Inside a small electric cylinder, two ball bearings locate a screw spindle. Something must keep them in their seat. The datum is the spindle's axis and the housing face, with which the outer bearing is flush.
- The bearings are 22 mm outside. Their inner rings, 12.5 mm across, turn and must not be touched.
- A spacer, 11.5 mm across, rises 2.5 mm from the face. On it sits a hexagon nut, 13 mm across flats. The part is fitted after this nut is tight.
- The housing has M3 threads 15 mm either side of the axis.
- A cover's walls stand 19 mm either side of the axis.
- The spindle pushes the bearings outward with up to 320 N.
- Greased and covered; 80 a year.

The part has to drop over a nut that measures 15 mm across its corners, yet hold a 22 mm bearing. A hole of 17.5 mm does both. It clears the turning inner ring and reaches 2.25 mm in over the bearing's outer edge all round.

I laser-cut it from 1.9 mm stainless 304 sheet, which needs no coating and lies flat as cut. That thickness stays 0.6 mm below the nut. The outline is 37.4 × 23 mm, so it reaches round the M3 screws and still clears the cover by 0.3 mm on each side.

Its weak section is the two strips beside the hole, each only 2.75 mm wide. With ends free to tip, they would yield under 320 N. The screws hold the ends flat against the housing and so relieve the strips. Their tightness matters, and a push test at full load has to confirm it.

CAD program (FreeCAD, mm):

```python
"""Retainer."""

import FreeCAD as App
import Part
from FreeCAD import Vector

CLEAR = {3: 3.4, 4: 4.5, 5: 5.5, 6: 6.6, 8: 9}
RETAINER_T, RETAINER_SCREW, RETAINER_HOLE = 1.9, 15, 17.5

length, width = 2 * RETAINER_SCREW + 7.4, 23

retainer = Part.makeBox(length, width, RETAINER_T, Vector(-length / 2, -width / 2, 0))
corners = [e for e in retainer.Edges if e.BoundBox.ZLength > RETAINER_T / 2]
retainer = retainer.makeFillet(3, corners)

holes = [Part.makeCylinder(RETAINER_HOLE / 2, RETAINER_T + 2, Vector(0, 0, -1))]
for x in (-RETAINER_SCREW, RETAINER_SCREW):
    holes.append(Part.makeCylinder(CLEAR[3] / 2, RETAINER_T + 2, Vector(x, 0, -1)))

result = retainer.cut(holes)
Part.show(result)
```
